- Shows a class, from 5 m away, that an output shaft of a gear model is turning. Students also grab it to hold or spin the shaft.
- Two per model, 400 a year.
- Shaft: 5.94 mm across, with a threaded M3 cross hole. The pointer's inner face lies 5 mm inward of that hole, and at least 22 mm of shaft extends outward from the face.
- Screw: M3 × 12, slotted pan head 5.6 mm across. Its tip must not stand out where fingers go.
- Room: on one of the two shafts, a pinion passes 39.4 mm from the shaft's axis.
- Load: 2.8 N m about the shaft when the model is stalled by hand.
- Colour green, to tell it from the other pointers; no sharp edges.

The pointer has to be seen, gripped and kept clear of the pinion. A flag that reaches 31 mm from the axis clears it by 8.4 mm. It tapers from the 13 mm hub to a 9 mm round tip, so its direction reads at a glance. At 6.5 mm thick it is comfortable to hold, and its outer edges are rounded by 1 mm. Left square, the edges of the flag's inner face, the hub's inner rim and the mouths of the cross hole would be sharp where fingers close round them. The flag and the hub are therefore chamfered by 0.3 mm there, with a file where the hub keeps the cutter off the flag's root. The mouths are countersunk to 4.4 mm across, which takes at least 0.3 mm off all round on the curved hub and leaves the 5.6 mm screw head 0.6 mm to bear on at either end. The bore's mouths stay square, because the shaft fills them.

It is milled from flat aluminium bar, which cuts fast and needs no mould at 400 a year, and painted green.

The hub is 13.5 mm long, so the screw sits beside the flag's root, a quarter turn from its direction, where a screwdriver reaches it. The cross hole is a plain 3.2 mm, because the thread is in the steel shaft. A 12 mm screw in a 13 mm hub ends 1 mm below the surface. At 2.8 N m it carries 2,800 / 6 = 470 N at each side of the shaft, or about 93 MPa of shear.

The model, in CadQuery:

```python
"""Green pointer."""

from math import acos, cos, sin
import cadquery as cq

M3 = 3
CLEAR = {M3: 3.2}
SHAFT_D = 6
POINTER_D, POINTER_L, POINTER_SCREW_AT = 13, 13.5, 5
GREEN_HOLE_TURN = 90
FLAG_L, FLAG_T, FLAG_TIP_D, FLAG_R = 31, 6.5, 9, 1
EDGE = 0.3  # off the inner edges that fingers reach
MOUTH_D = 4.4  # countersinks of the cross hole: at least EDGE wide all round

tip = FLAG_L - FLAG_TIP_D / 2
lean = acos((POINTER_D - FLAG_TIP_D) / 2 / tip)
heel_x, heel_y = POINTER_D / 2 * cos(lean), POINTER_D / 2 * sin(lean)
nose_x, nose_y = tip + FLAG_TIP_D / 2 * cos(lean), FLAG_TIP_D / 2 * sin(lean)

flag = (
    cq.Workplane("XY", origin=(0, 0, POINTER_L - FLAG_T))
    .moveTo(heel_x, heel_y)
    .threePointArc((-POINTER_D / 2, 0), (heel_x, -heel_y))
    .lineTo(nose_x, -nose_y)
    .threePointArc((FLAG_L, 0), (nose_x, nose_y))
    .close()
    .extrude(FLAG_T)
    .faces("<Z")
    .edges()
    .chamfer(EDGE)
)

def countersink(way):
    """A 90 degree cone at one mouth of the cross hole, before the hole is turned."""
    apex = cq.Vector(way * (POINTER_D - MOUTH_D) / 2, 0, POINTER_SCREW_AT)
    return cq.Solid.makeCone(0, MOUTH_D, MOUTH_D, apex, cq.Vector(way, 0, 0))


screw_hole = (
    cq.Workplane("YZ", origin=(0, 0, POINTER_SCREW_AT))
    .circle(CLEAR[M3] / 2)
    .extrude(POINTER_D, both=True)
    .union(countersink(1))
    .union(countersink(-1))
    .rotate((0, 0, 0), (0, 0, 1), GREEN_HOLE_TURN)
)

result = (
    cq.Workplane("XY")
    .circle(POINTER_D / 2)
    .extrude(POINTER_L)
    .faces("<Z")
    .edges()
    .chamfer(EDGE)
    .union(flag)
    .faces(">Z")
    .edges()
    .fillet(FLAG_R)
    .cut(cq.Workplane("XY").circle(SHAFT_D / 2).extrude(POINTER_L))
    .cut(screw_hole)
)
```
